A cast hood covers a motor and its wiring on top of a robot's elbow housing. The joint between them must keep out dust and splashes (IP54).

Coordinates in mm, x forward from the elbow axis, y to the left of the centre plane:

- The joint's outline runs from x = −52 to 125 and y = −50 to 50. The rear right corner is cut off from (−52, −10) to (−9, −50). All corners are rounded to 19.
- The hood's wall is 5 thick.
- M4 screws at (16, ±44), (104, ±44) and (−22, 44).
- Inside, the feet of a motor bracket reach out to y = ±43 between x = 49 and 88.
- The fitted joint is 0.85 high.
- The hood is opened to service a belt.

500 a year.

The bracket's feet settle the width. They reach y = 43 and the joint ends at y = 50, so the strip has less than 7 mm. I make it 6.5 mm: it covers the hood's 5 mm wall with 1.5 mm to spare and clears the feet by 0.5 mm.

That strip is too narrow for the screws. Its inner edge is at y = 43.5, while a 4.5 mm hole at y = 44 reaches in to 41.75 and would break through. Each hole therefore sits in a round pad of 6 mm radius, which leaves 3.75 mm of rubber around it. The pads lie clear of the feet along x.

The gasket is die cut in one piece from 1 mm NBR sheet, so the pads cost nothing extra. Squeezing it to 0.85 mm closes the joint.

The model, in CadQuery:

```python
"""Hood gasket."""

import cadquery as cq

CLEAR = {3: 3.4, 4: 4.5, 5: 5.5, 6: 6.6, 8: 9, 10: 11, 12: 13.5, 16: 18}
GASKET_T = 1


def corners(w, h, x=0, y=0):
    return [(x + i * w / 2, y + j * h / 2) for i, j in ((1, 1), (-1, 1), (-1, -1), (1, -1))]


ELBOW_X0 = -52
ELBOW_X1 = 125
ELBOW_W = 100
ELBOW_SLANT = [(ELBOW_X0, -10), (-9, -ELBOW_W / 2)]  # the rear right corner is cut back
HOOD_WALL = 5
HOOD_SCREWS = corners(88, 88, 60) + [(-22, 44)]  # the fifth takes the pull of the harness


def hood_outline(inset):
    """A sheet in the shape of the hood, drawn in by inset all round."""
    w = ELBOW_W / 2
    points = [(ELBOW_X0, w), *ELBOW_SLANT, (ELBOW_X1, -w), (ELBOW_X1, w)]
    sheet = cq.Workplane("XY").polyline(points).close()
    if inset:
        sheet = sheet.offset2D(-inset)
    return sheet.extrude(GASKET_T).edges("|Z").fillet(19 - inset)


screw_pads = cq.Workplane("XY").pushPoints(HOOD_SCREWS).circle(6).extrude(GASKET_T)
window = hood_outline(HOOD_WALL + 1.5).cut(screw_pads)

result = (
    hood_outline(0)
    .cut(window)
    .faces(">Z")
    .workplane(origin=(0, 0, GASKET_T))
    .pushPoints(HOOD_SCREWS)
    .hole(CLEAR[4])
)
```
